Two hollow steel beds carry the rails of a gantry machine. Near the rear a bolted cross tie holds them at the right distance. Design the seat on the bed that the tie bolts to. The bed's side is 300 mm high with 16 mm corner radii and a 10 mm wall. The tie's end plate is 25 mm thick and has four 18 mm holes, 160 mm apart along the bed and 180 mm apart in height, centred on the bed's side. Between bed and end plate there are 25 mm to fill. The tie is fitted on site from between the beds; nobody can reach inside the bed. If the carriage runs into its end buffer, expect about 10 kN of push or pull along the tie. Eighty a year.

The screws can only be turned from the tie's side, and a 10 mm bed wall is too thin for a good M16 thread. So the seat is a 25 mm S235 plate, welded to the bed and tapped M16 right through at 160 x 180 mm. An M16 x 45 screw through the end plate then has 20 mm of thread. Ten kilonewtons over four screws is 2.5 kN each, which is little for an M16.

The plate is 220 x 240 mm, which leaves 30 mm from each hole's centre to the edge. The bed's side is flat over 268 mm, so 14 mm remain above and below for the weld, clear of the corner radii. The outline is laser-cut with 5 mm corners. The holes are drilled and tapped, since a thread wants a cleaner wall than the beam leaves in thick plate. They are masked for painting.

The part in build123d (millimetres):

```python
"""Tie pad."""

from build123d import *

RIGHT = (1, 0, 0)
TIE_PLATE, TIE_T, TIE_BOLTS = (220, 240), 25, (160, 180)


def grid(dx, dy, nx=2, ny=2, at=(0, 0)):
    return [(at[0] + (i - (nx - 1) / 2) * dx, at[1] + (j - (ny - 1) / 2) * dy) for i in range(nx) for j in range(ny)]


def at_x(x, points):
    return [(x, y, z) for y, z in points]


def facing(way, points):
    return [Plane(origin=p, z_dir=way).location for p in points]


def holes(d, depth, way, points, counterbore=None):
    """Holes into the face that looks along way."""
    with Locations(*facing(way, points)):
        for across, deep in [(d, depth), counterbore] if counterbore else [(d, depth)]:
            Cylinder(across / 2, deep, align=(Align.CENTER, Align.CENTER, Align.MAX), mode=Mode.SUBTRACT)


bolt_hole = 16

with BuildPart() as plate:
    with BuildSketch(Plane.YZ):
        RectangleRounded(*TIE_PLATE, 5)
    extrude(amount=TIE_T / 2, both=True)
    holes(bolt_hole, TIE_T, RIGHT, at_x(TIE_T / 2, grid(*TIE_BOLTS)))

result = plate.part
```
